Two of these join a resistor's fine wire to its leads, so we need 6,000 a year of one design. Sizes are from the terminal's centre on the upper face of a 1 mm mica card.

- Card: 3.1 mm holes at y = ±4 for 3 mm eyelets with 4.5 mm heads. A window of 15 × 6.5 mm under the barrel makes room for the crimp's anvil and the lead's braid.
- Wire: 0.1 mm, arriving along y = 0, lapped 6 mm and welded.
- Lead: 14 AWG strands, 1.6 mm across when compressed, under a 4 mm braid. At one end of the card it leaves toward −x and enters a bush at x = −15, y = 16.5. At the other end it leaves toward +x and curves round toward −y.
- Earthed steel corner at (−9.5, 23.5); keep 11.4 mm away.

Current is 0.26 A rms and 0.44 A in pulses. It runs at up to 275 °C. The lead is anchored in the bush by its braid only, so the terminal must also hold a 78 N pull on the lead.

Solder would melt at 275 °C, so the lead is hot crimped and the wire welded. Nickel 200 suits both. I stamp the part from 0.6 mm strip in a progressive die.

The plate is 7 × 17 mm. Its two holes, 8 mm apart, stop it turning and leave 3.5 mm between the eyelet heads for the weld. A flag 5 mm wide carries the barrel. Its 3 mm² section sees 0.09 A/mm².

The flag leans 15°. Followed toward −x, the barrel's axis passes x = −15 at y = 16.7, almost on the bush. Followed toward +x, it already points into the curve. One part therefore serves both ends without a sharp bend in the lead. The barrel's nearest corner is 12.5 mm from the steel.

The barrel is 5 mm long. It leaves the die as an open C of 2.3 mm bore and closes to 1.6 mm on the strands, reaching 300° round them.

The 78 N pull runs 12.2 mm from the plate's centre and puts about 160 N on the nearer eyelet. That is 63 MPa of shear in its 2.5 mm² wall, which steel carries easily. At the flag's root the pull bends with 78 × 4 = 312 N·mm, or 125 MPa; annealed nickel 200 yields at about 135 MPa when hot. The pull also acts 1.1 mm above the middle of the strip. This twist of 86 N·mm can turn a soft flag a few degrees for good, but tearing it takes some 230 N·mm, so the flag and the eyelets hold the lead.

The crimp must pass on the same 78 N. Over the 21 mm² where the barrel touches the strands that is 3.7 MPa, which is little for a hot crimp, but the grip depends on how the electrodes are set. It is still to be tested: at each set-up, pull sample crimps until they fail; all must hold more than 78 N.

The model, in build123d:

```python
"""Terminal. As hot crimped on the strands; it leaves the die as an open C."""

from build123d import *

CORE_D = 1.6
TAG_T, TAG_W, TAG_L, TAG_R = 0.6, 7, 17, 0.5
BARREL_L, BARREL_ANGLE = 5, 300
FLAG_L, FLAG_SKEW = 4, 15  # the flag leans, so that the near barrel aims at its bush and the far one into its loop
BARREL = Pos(0, TAG_L / 2) * Rot(Z=-FLAG_SKEW) * Pos(0, FLAG_L)
EYELET_HOLE = 3.1
EYELET_PITCH = 8
UP = (Align.CENTER, Align.MIN)


def barrel_angle(bore):
    """How far the terminal's tab reaches round a bore."""
    return BARREL_ANGLE * (CORE_D + TAG_T) / (bore + TAG_T)


bore = CORE_D

with BuildPart() as terminal:
    with BuildSketch() as outline:
        Rectangle(TAG_W, TAG_L)
        fillet(outline.vertices().group_by(Axis.Y)[-1], TAG_R)
        with Locations(BARREL):
            Rectangle(BARREL_L, FLAG_L + BARREL_L / 2, align=(Align.CENTER, Align.MAX))
    extrude(amount=TAG_T)
    with GridLocations(0, EYELET_PITCH, 1, 2):
        Hole(EYELET_HOLE / 2)
    with BuildSketch(BARREL * Rot(X=90)):
        Rectangle(BARREL_L, TAG_T, align=UP)
    revolve(axis=(BARREL * Pos(Z=TAG_T + bore / 2)).x_axis, revolution_arc=barrel_angle(bore))

result = terminal.part
```
